A small link bends the middle joint of a robot finger. It must pull without give, but shorten when the fingertip is hit from behind.

- Root pin: 3 mm, fixed. This is the datum; y toward the back of the hand, z along the finger.
- End pin: 3 mm, fixed in the outer segment, at (−14.2, 36.5) mm with the finger open. The gap for the link there is 3.5 mm wide.
- Elsewhere the link runs in slots 4.2 mm wide.
- Pull: up to 11 N.
- Push: a compression spring, 3.8 mm in diameter and 8 mm long as fitted, holds the root pin in place with 5.6 N. The link carries this spring, and must keep hold of it during assembly, before the root pin is in. A hard knock moves the pin 2.6 mm.
- 200 a year.

Pull and push need different paths. The root pin sits in a slot whose closed end takes the pull on solid plastic. The other way, the slot opens into a window that holds the spring, so a push compresses it.

I print the link flat and solid in PETG, 3 mm thick, so the layers lie in the plane of the load and no support is needed. The spring stands 0.4 mm proud on each side and still clears the 4.2 mm slots.

The slot is 3.3 mm wide and the window 4.2 mm. The shoulders between them keep the spring in until the pin is fitted. Walls of 1.6 mm run beside the window.

The shank is cranked, with its knee 3.6 mm off the line between the pins. It is 6.4 mm wide there: 11 × 3.6/20.5 = 1.9 MPa in bending. The end eye and the slot's working end are reamed to 3.1 mm in one jig, which fixes their distance.

The part in build123d (millimetres):

```python
"""Link. The root pin, the brief's datum, lies at y = 3.8, z = 61.8 here; x runs along the pins, toward the thumb."""

import math
from collections import namedtuple
from build123d import *

PIN_D = 3  # hinge pins, barbed at the end that goes in last
FREE = 3.1
LEAD_IN = 0.3
LINK_ROOT = (3.8, 61.8)  # the root pin, as (y, z); the end pin and the knee likewise
LINK_END = (-10.4, 98.3)
LINK_KNEE = (-9.3, 85.5)
LINK_T, LINK_W, LINK_KNEE_W, LINK_EYE_R = 3, 4.6, 6.4, 3
MIDDLE_OD = 3.8
MIDDLE_FITTED = 8
MIDDLE_SLOT_W, MIDDLE_WINDOW_W, MIDDLE_WINDOW_WALL = PIN_D + 0.3, MIDDLE_OD + 0.4, 1.6  # pin and spring slide between faces as printed
X = Vector(1, 0, 0)
ON_FLOOR = (Align.CENTER, Align.CENTER, Align.MIN)
Bore = namedtuple("Bore", "at along d depth mouth for_insert blind", defaults=[None, False, False])


def lozenge(a, radius_a, b, radius_b):
    """Two circles and the tangents between them."""
    heading = math.atan2(b[1] - a[1], b[0] - a[0])
    side = math.acos((radius_a - radius_b) / math.dist(a, b))
    touch = lambda c, r, way: (c[0] + r * math.cos(heading + way * side), c[1] + r * math.sin(heading + way * side))
    with BuildSketch() as sketch:
        with BuildLine():
            Line(touch(a, radius_a, -1), touch(b, radius_b, -1))
            ThreePointArc(touch(b, radius_b, -1), touch(b, radius_b, 0), touch(b, radius_b, 1))
            Line(touch(b, radius_b, 1), touch(a, radius_a, 1))
            ThreePointArc(touch(a, radius_a, 1), touch(a, -radius_a, 0), touch(a, radius_a, -1))
        make_face()
    return sketch.sketch


def block(x, y, z, mode=Mode.ADD):
    """A box between limits; a single number is a width about zero."""
    spans = [(-s / 2, s / 2) if isinstance(s, (int, float)) else s for s in (x, y, z)]
    with Locations(tuple(sum(s) / 2 for s in spans)):
        Box(*(abs(s[1] - s[0]) for s in spans), mode=mode)


def mouth_of(bore):
    return bore.mouth or bore.d + 2 * LEAD_IN


def cutter(d, depth, mouth):
    with BuildPart() as tool:
        Cylinder(d / 2, depth, align=ON_FLOOR)
        Cone(mouth / 2, d / 2, (mouth - d) / 2, align=ON_FLOOR)
    return tool.part


def drill(bores):
    """Cuts each bore, with a lead-in chamfer at its mouth."""
    add([seat(bore.at, bore.along) * cutter(bore.d, bore.depth, mouth_of(bore)) for bore in bores], mode=Mode.SUBTRACT)


def across(pivot, width, d, depth=None):
    """A bore through a finger piece, from its thumb side."""
    return Bore(Vector(width / 2, *pivot), -X, d, depth or width)


def toward(a, b, distance):
    return tuple(p + (q - p) * distance / math.dist(a, b) for p, q in zip(a, b))


def seat(at, normal):
    """The place of a screw, pin or insert whose z axis points along normal."""
    return Plane(at, z_dir=normal).location


MIDDLE_SPRING = Plane((0, *toward(LINK_ROOT, LINK_END, PIN_D / 2)), x_dir=X, z_dir=Vector(0, *LINK_END) - Vector(0, *LINK_ROOT)).location
LINK_BORES = [across(LINK_END, LINK_T, FREE), across(LINK_ROOT, LINK_T, FREE)]

window_r = MIDDLE_WINDOW_W / 2 + MIDDLE_WINDOW_WALL
shoulder, window_end = (toward(LINK_ROOT, LINK_END, PIN_D / 2 + s) for s in (0, MIDDLE_FITTED))
path = [(LINK_ROOT, LINK_EYE_R), (shoulder, window_r), (window_end, window_r), (LINK_KNEE, LINK_KNEE_W / 2), (LINK_END, LINK_W / 2)]
with BuildPart() as link:
    # shank, wide round the window and where it bends furthest from the line of its pull
    with BuildSketch(Plane.YZ):
        for a, b in zip(path, path[1:]):
            add(lozenge(*a, *b))
        with Locations(LINK_END):
            Circle(LINK_EYE_R)
    extrude(amount=LINK_T / 2, both=True)
    chamfer(link.faces().filter_by(Axis.X).edges(), LEAD_IN)
    # the root pin's slot opens into the spring's window; the shoulders between them hold the spring until the pin is in
    with Locations(MIDDLE_SPRING):
        block(LINK_T, MIDDLE_SLOT_W, (-PIN_D / 2, 0), Mode.SUBTRACT)
        block(LINK_T, MIDDLE_WINDOW_W, (0, MIDDLE_FITTED), Mode.SUBTRACT)
    drill(LINK_BORES)

result = link.part
```
